- Job: stop one row of balls dropping out of a carriage leg off the rail, and carry the rubber seal that closes the gap below.
- Datum: x from rail centre, y from carriage middle, z from 7 mm above the rail's foot.
- Ball centres x 13.2, z 10.3; diameter 4.763. The carriage's own lip is at x 13.8, z 12.7.
- Carriage, 70.4 long: flat seat at z 4.1 with a locating wall at x 22; M2.5 threads at x 18.6, y ±22.
- Rail: waist at x 9.5 from z 4.7 to 9.4, with 45° slopes above and below it.
- The seal runs on to y ±45.4, through recesses in the end caps that are open below z 4.3 and inside x 18.5.
- Load: 6 g of balls, seal friction of a few newtons.
- Coolant mist, 70 °C.
- 100,000 a year.

The strip has to reach from a flat seat up to the ball row, through the narrow space beside the rail. Stamped DC01, 0.7 mm thick and phosphated, does it in one bent piece.

Its foot lies flat on the seat and its edge meets the wall at x 22, which sets the position without a gauge. The inner side rises at 15° from upright and ends 0.25 mm from the balls. That leaves an opening of 4.41 mm, too small for a ball, and about 0.3 mm to the rail at the closest point.

Tongues 4 mm wide extend the foot to 88.4 mm overall. They support the seal inside the cap recesses, where there is no carriage above it. Two 2.7 mm holes take the screws.

CAD program (CadQuery, mm):

```python
"""Lower retainer."""

from math import cos, radians, sin, tan
import cadquery as cq

RIDGE_Z = 14.5
REBATE_X = 22
REBATE_Z = 4.1
BALL_D = 4.763
ROW_X, ROW_RISE = 13.2, 4.2
STRIP_T, STRIP_L, BEND_R, LEAN, PUNCH_R = 0.7, 70, 0.8, 15, 0.5
LOWER_Z = REBATE_Z - STRIP_T
TONGUE_X = 15.5
TONGUE_W = 4
LOWER_L = 88.4
STRIP_SCREW_CLEAR = 2.7
STRIP_SCREW_X = 18.6
STRIP_SCREW_Y = 22
LOWER_SCREWS = [(STRIP_SCREW_X, end * STRIP_SCREW_Y) for end in (1, -1)]
KEEP_R = BALL_D / 2 + 0.25  # to a retainer's edge, which leaves an opening 0.35 under the ball's size
KEEP_X = ROW_X - KEEP_R * cos(radians(LEAN))
KEEP_RISE = ROW_RISE + KEEP_R * sin(radians(LEAN))
LOWER_BEND_X = KEEP_X + (RIDGE_Z - KEEP_RISE - REBATE_Z) * tan(radians(LEAN))
OUTER_BEND_X = LOWER_BEND_X - STRIP_T * tan(radians((90 - LEAN) / 2))

top = [(KEEP_X, RIDGE_Z - KEEP_RISE), (LOWER_BEND_X, REBATE_Z), (REBATE_X, REBATE_Z)]
under = [
    (REBATE_X, LOWER_Z),
    (OUTER_BEND_X, LOWER_Z),
    (KEEP_X - STRIP_T * cos(radians(LEAN)), RIDGE_Z - KEEP_RISE - STRIP_T * sin(radians(LEAN))),
]

# A bent strip along y
bent = (
    cq.Workplane("XZ")
    .polyline(top + under)
    .close()
    .extrude(STRIP_L / 2, both=True)
    .edges(cq.selectors.NearestToPointSelector((LOWER_BEND_X, 0, REBATE_Z)))
    .fillet(BEND_R)
    .edges(cq.selectors.NearestToPointSelector((OUTER_BEND_X, 0, LOWER_Z)))
    .fillet(BEND_R + STRIP_T)
)

# they carry the bottom seal on under the caps
tongues = cq.Workplane("XY", origin=(TONGUE_X, 0, LOWER_Z)).box(
    TONGUE_W, LOWER_L, STRIP_T, centered=(True, True, False)
)

screws = (
    cq.Workplane("XY")
    .pushPoints(LOWER_SCREWS)
    .circle(STRIP_SCREW_CLEAR / 2)
    .extrude(RIDGE_Z)
)

result = (
    bent.union(tongues)
    .edges()
    .filter(lambda edge: abs(edge.Length() - STRIP_T) < 0.001)
    .fillet(PUNCH_R)
    .cut(screws)
)
```
